Pivot pin for the brush deck of a floor scrubber. The deck has two upright ears, and a link swings outside each of them.

Measured from the middle of the pin, each ear reaches from 46.7 to 51.5 mm, with a 9.8 mm hole. The link's polymer bush reaches from 52.5 to 58.5 mm, flange included, and is bored for a 9.525 mm shaft. These walls are bent and welded, so allow more than half a millimetre for their scatter.

With the deck lifted, each pin carries 500 N, shared by its two ends. The links swing some 20 degrees a few times an hour, in detergent spray. The pin must come out for service with hand tools. Two per robot, 3,000 a year.

Bright bar of 3/8 inch already has the 9.525 mm that the bushes want, so only the ends need turning. Detergent spray rules out plain steel, and 303 stainless cuts freely.

Each end carries 250 N, about 6 mm from the middle of the ear that supports it. That is 1.5 N m, or some 18 MPa in the shaft, so strength isn't the limit.

A groove 8 mm in diameter and 1.3 mm wide near each end takes a standard DIN 6799 clip, which comes off with a screwdriver. The grooves start 59.1 mm from the middle, which leaves 0.6 mm beyond each bush flange for the scatter of the walls. Another 3 mm of shaft outside the groove backs up the clip, for 126.8 mm overall. A 0.6 mm chamfer at each end leads the pin through the bushes. The two ends are alike, so it can't go in the wrong way round.

The part in CadQuery (millimetres):

```python
"""Ear shaft."""

import cadquery as cq

SIDE = "XZ"
PLATE = 4.76
LINK_Y, SIDE_PLAY = 57.5, 1  # outside of the links, and the play on each side of a pivot between bent or welded walls
SHAFT_D = 9.525
CRADLE_Y = LINK_Y + 1 + SIDE_PLAY
ARM_Y = 100
HANGER_Y = ARM_Y + 1 + SIDE_PLAY
GROOVE_D = 8
GROOVE_W = 1.3
SHAFT_END = 3
SHAFT_LEAD = 0.6
SHAFT_GRIP = {"Cradle": CRADLE_Y + PLATE + 0.6, "Ear": LINK_Y + 1.6, "Arm": HANGER_Y + PLATE + 0.6}  # from the middle to each clip, with room for the walls' scatter


def shaft_profile(grip):
    """. The grooves take DIN 6799 clips."""
    r, end = SHAFT_D / 2, grip + GROOVE_W + SHAFT_END
    half = [(r, grip), (GROOVE_D / 2, grip), (GROOVE_D / 2, grip + GROOVE_W), (r, grip + GROOVE_W), (r, end - SHAFT_LEAD), (r - SHAFT_LEAD, end), (0, end)]
    return [(x, -z) for x, z in half[::-1]] + half


profile = shaft_profile(SHAFT_GRIP["Ear"])

result = cq.Workplane(SIDE).polyline(profile).close().revolve(360, (0, 0), (0, 1))
```
